Under a wafer robot's base plate run the lift's belt and pulleys, closed off by a thin round cover. Three spacers hold the cover at its distance. Heights count down from the base plate's underside.
- The base plate is 16 mm aluminium, with a through thread M4 for each spacer.
- The cover is 2 mm sheet with 4.5 holes. Its upper face lies 32 down, and it comes off from below for service, by M4 x 10 screws.
- The lowest moving part, the end of the lift screw, hangs 28 down.
- The nearest neighbour is the shroud, 12 from a spacer's axis.
- Cover and belt guard together weigh about 0.3 kg.
- Dry, clean, 18 to 26 °C.
- 60 a year.

With 0.3 kg on three spacers, each carries about 1 N, so handling and assembly decide the shape. It is a pillar with an M4 stud on top and an M4 thread in its foot. The stud screws into the base plate, and the spacer is meant to stay there while the cover is taken off and put back. A plain round pillar may not: it gives a spanner no hold, so its stud is only hand-tight and can turn out with the cover's screw. This one therefore has two flats 7 across, from 14 to 20 above the foot, where the body is solid. A 7 mm spanner tightens the stud, to 0.5 N m and no more, as its 3 mm neck of aluminium yields at about 1 N m. With the shroud off it also holds the spacer while the screw is loosened or tightened, and so keeps the screw's torque off the neck.

It is turned from 8 mm bright bar of 6061. The bar's own surface serves as the outside, so apart from those flats only ends and threads are cut. Round the M4 thread that diameter leaves 2 mm of wall.

The body is 32 long, which keeps the cover 4 mm clear of the lift screw's end. The stud stands 6 out. Its first 1.5 are relieved to 3 mm, so that the shoulder pulls up flat on the plate; a thread running out at the shoulder would hold it off, and the three spacers would differ in height.

The foot's thread is 11 deep, for the 8 mm that an M4 x 10 has left above the cover.

The part in OpenSCAD (millimetres):

```openscad
// Cover spacer. z = 0 is its foot, on the cover; the base plate's underside lies at z = 32.

$fn = 96;

PITCH = 0.7;  // M4
LEAD_IN = 0.5;
BELT_ROOM = 32;
FLATS = [7, 14, 20];  // for a spanner: across, from and to

d = 8;
length = BELT_ROOM;
eps = 0.01;

// Blind thread from z = 0 up, drilled two pitches deeper.
module tapped(m, depth) {
    translate([0, 0, -eps])
        cylinder(d = m, h = depth + eps);
    cylinder(d = m - PITCH, h = depth + 2 * PITCH);
}

difference() {
    rotate_extrude()
        polygon([
            [0, 0],
            [d / 2, 0],
            [d / 2, length],
            [3 / 2, length],
            [3 / 2, length + 1.5],
            [4 / 2, length + 1.5],
            [4 / 2, length + 6 - LEAD_IN],
            [4 / 2 - LEAD_IN, length + 6],
            [0, length + 6]
        ]);
    tapped(4, 11);
    // The flats lie above the thread's drilled end, where the body is solid.
    for (turn = [0, 180])
        rotate(turn)
            translate([FLATS[0] / 2, -d / 2, FLATS[1]])
                cube([d, d, FLATS[2] - FLATS[1]]);
}
```
